A tissue processor's rotary valve has 20 ports 18 degrees apart and is shut halfway between two of them; this part turns with the valve, at 10 rpm or less, and shows an optical fork sensor when a port is reached and which port is the first. It is clamped between two 58 mm nuts on a 40 mm shaft, which has a 6 mm wide slot down to 16.5 mm radius in line with the valve's hole. The sensor stands a quarter turn from the first port, with a gap 4.5 mm wide that is open from 37 mm radius to its throat at 46 mm; some solvent vapour may be present, and 400 are built a year.

The sensor needs one clear edge pattern per port and a mark for the first, in a disc that cannot be fitted in a wrong position. Laser cutting makes all of it in one go from 1.5 mm stainless, which is opaque, stays flat between the nuts and needs no coating against vapour.

The disc is 88 mm across, 2 mm short of the sensor's throat, and its thickness leaves 1.5 mm on each side in the gap. Twenty slots, open at the rim and 7 mm deep, cover the part of the disc inside the sensor. A quarter turn is exactly five steps, so a slot stands in the sensor whenever the valve is on a port, and solid metal when it is shut.

Each slot is 2 mm wide, about 2.8 degrees at 40.5 mm radius. The first is 5 mm wide, so the controller knows it by its longer signal. This comes when the valve's hole is in line with the sensor, not with the first port; the controller must count five steps from there, a quarter turn anticlockwise seen from above, to reach the first port.

A 5.8 mm tab in the bore fits the shaft's slot and ties that wide slot to the valve's hole.

The part in CadQuery (millimetres):

```python
"""Encoder disc. A slot for each port; the first is wider, as the index. Its tab keys it to the hollow shaft."""

import cadquery as cq

THIN = 1.5
PORT_COUNT = 20

disc = cq.Workplane("XY").circle(88 / 2).circle(40.3 / 2).extrude(THIN)
tab = (
    cq.Workplane("XY")
    .box(26 - 16.7, 2 * 2.9, THIN, centered=(False, True, False))
    .edges("|Z")
    .fillet(2.5)
    .translate((16.7, 0, 0))
)
slots = cq.Workplane("XY").polarArray(44, 0, 360, PORT_COUNT).rect(14, 2).extrude(THIN)
index = cq.Workplane("XY").box(45 - 37, 2 * 2.5, THIN, centered=(False, True, False)).translate((37, 0, 0))

result = disc.union(tab).cut(slots).cut(index)
```
